The handle of a latch clamp turns on this pivot, which stays in place for the life of the clamp.

Datum: the pivot axis at the clamp's centre plane; y along the axis.

- Base: two webs, together from y = -2 to 2, with 5 mm holes.
- Handle: two 2 mm cheeks with outer faces at y = ±4.15, also with 5 mm holes. They must keep turning freely on the base after assembly.
- Nuts on the draw loop pass both ends of the pivot; their corners come in to y = ±5.96.
- Load: 1,670 N across the axis, from the cheeks into the webs.
- Motion: about 140° by hand, a few strokes a minute.
- Exposure: rain and fresh wash water.
- Volume: 100,000 a year.

The pivot must never come loose, yet must not squeeze the cheeks against the webs. A rivet headed against the end of its own shank does both. The 4.8 mm shank is 8.3 mm long, equal to the distance over the cheeks. The second head is spun from a thinner tenon down on the end of the shank, whose shoulder stops it from drawing the cheeks together. The program shows the rivet already set. Its blank needs that tenon beyond the 8.3 mm shank, 3.5 mm across and about 3.4 mm long, to fill the head's 32 mm³; with a plain shank, the spinning would press the cheeks toward the webs.

The shank has 0.2 mm of play in the holes. The load crosses it in two planes: 1,670 / (2 × 18.1 mm²) = 46 MPa.

Stainless 304 wire is cold headed, which suits a short pin with an 8 mm head. That head is 1.5 mm high and ends at y = -5.65, 0.3 mm short of the passing nuts. The spun head is 6.5 mm across and 1.1 mm high. Both have a 1 mm edge radius.

The part in OpenSCAD (millimetres):

```openscad
// Rivet. Along z from the middle of the clamp. Its second head is spun down on the end of the shank, so the cheeks do not pinch the webs.

$fn = 96;

SHEET = 2;
RIVET_D = 4.8;
HEAD_D = 8;
HEAD_H = 1.5;
SET_HEAD_D = 6.5;
SET_HEAD_H = 1.1;
HEAD_R = 1;
CHEEK_GAP = 2 * SHEET + 0.3;
CHEEK_Y = CHEEK_GAP / 2 + SHEET;  // outer face of a cheek

shank = RIVET_D / 2;
head = -CHEEK_Y - HEAD_H;
set_head = CHEEK_Y + SET_HEAD_H;

// Points of a quarter circle about (x, y), counterclockwise from angle start
function quarter(x, y, r, start) =
    let (steps = $fn / 4)
    [for (i = [0 : steps]) let (a = start + 90 * i / steps) [x + r * cos(a), y + r * sin(a)]];

module rivet() {
    rotate_extrude()
        polygon(concat(
            [[0, head]],
            quarter(HEAD_D / 2 - HEAD_R, head + HEAD_R, HEAD_R, -90),
            [[HEAD_D / 2, -CHEEK_Y], [shank, -CHEEK_Y],
             [shank, CHEEK_Y], [SET_HEAD_D / 2, CHEEK_Y]],
            quarter(SET_HEAD_D / 2 - HEAD_R, set_head - HEAD_R, HEAD_R, 0),
            [[0, set_head]]
        ));
}

rivet();
```
